Design a leg that holds a ball castor under a robot's plywood deck.

From the floor up: the castor's mounting face is at 21.5 mm, with an M6 stem 15 mm long pointing upward, and its cup is 24 mm across. The deck's underside is at 75 mm. The deck is 6 mm thick and has two 4 mm holes, 8 mm to either side of the castor's axis, for 3.5 mm thread-forming screws, 16 mm long, driven from above. There is free space of 13.6 mm radius round that axis.

If the robot leans back, one castor carries 25 N and drags sideways with about 8 N at the floor. The room is dry and heated. The castor must be replaceable. Quantity: two.

The leg is round about the stem's axis, so it is turned, drilled and tapped in one chucking; the two pilots for the deck's screws are drilled afterwards. Acetal cuts cleanly and takes an M6 thread that can be reused when the castor is changed.

Its length is 75 - 21.5 = 53.5 mm. The thread is 18 mm deep for the 15 mm stem, in a drilling that ends at 22 mm.

The upper end is 26 mm across, 0.6 mm inside the free space. With the deck's screws 8 mm off the axis, that leaves 3.6 mm of plastic outside each 2.8 mm pilot. Below it the leg tapers to 18 mm. The pilots are 12 mm deep, for 10 mm of screw under the deck, and end well above the stem's hole.

The side drag gives 8 x 75 = 600 N mm at the deck. Over the 13 mm radius and two screws that is about 23 N each, or 27 N on the farther one if the drag runs along their line, which is light.

The part in OpenSCAD (millimetres):

```openscad
// Castor leg; z runs up from the castor's mounting face, 21.5 mm above the floor.

$fn = 96;

PILOT = 2.8;
PILOT_DEPTH = 14;
DECK_Z = 75;
CASTOR_H = 21.5;
CASTOR_STEM = 6;
CASTOR_STEM_L = 15;
LEG_D = 26;
LEG_WAIST = 18;
LEG_L = DECK_Z - CASTOR_H;
LEG_SCREWS = [-8, 8];
LEG_BORE = 22;
eps = 0.01;

LEG_PROFILE = [
    [0, 0],
    [LEG_WAIST / 2 - 0.5, 0],
    [LEG_WAIST / 2, 0.5],
    [LEG_WAIST / 2, LEG_L - 22],
    [LEG_D / 2, LEG_L - 16],
    [LEG_D / 2, LEG_L - 0.5],
    [LEG_D / 2 - 0.5, LEG_L],
    [0, LEG_L]
];
LEG_TAP_DRILL = 5;
LEG_THREAD = CASTOR_STEM_L + 3;

module leg() {
    difference() {
        rotate_extrude() polygon(LEG_PROFILE);

        // M6 for the castor's stem
        translate([0, 0, -eps]) cylinder(d = CASTOR_STEM, h = LEG_THREAD + eps);
        translate([0, 0, -eps]) cylinder(d = LEG_TAP_DRILL, h = LEG_BORE + eps);

        for (x = LEG_SCREWS)
            translate([x, 0, LEG_L - (PILOT_DEPTH - 2)])
                cylinder(d = PILOT, h = PILOT_DEPTH - 2 + eps);
    }
}

leg();
```
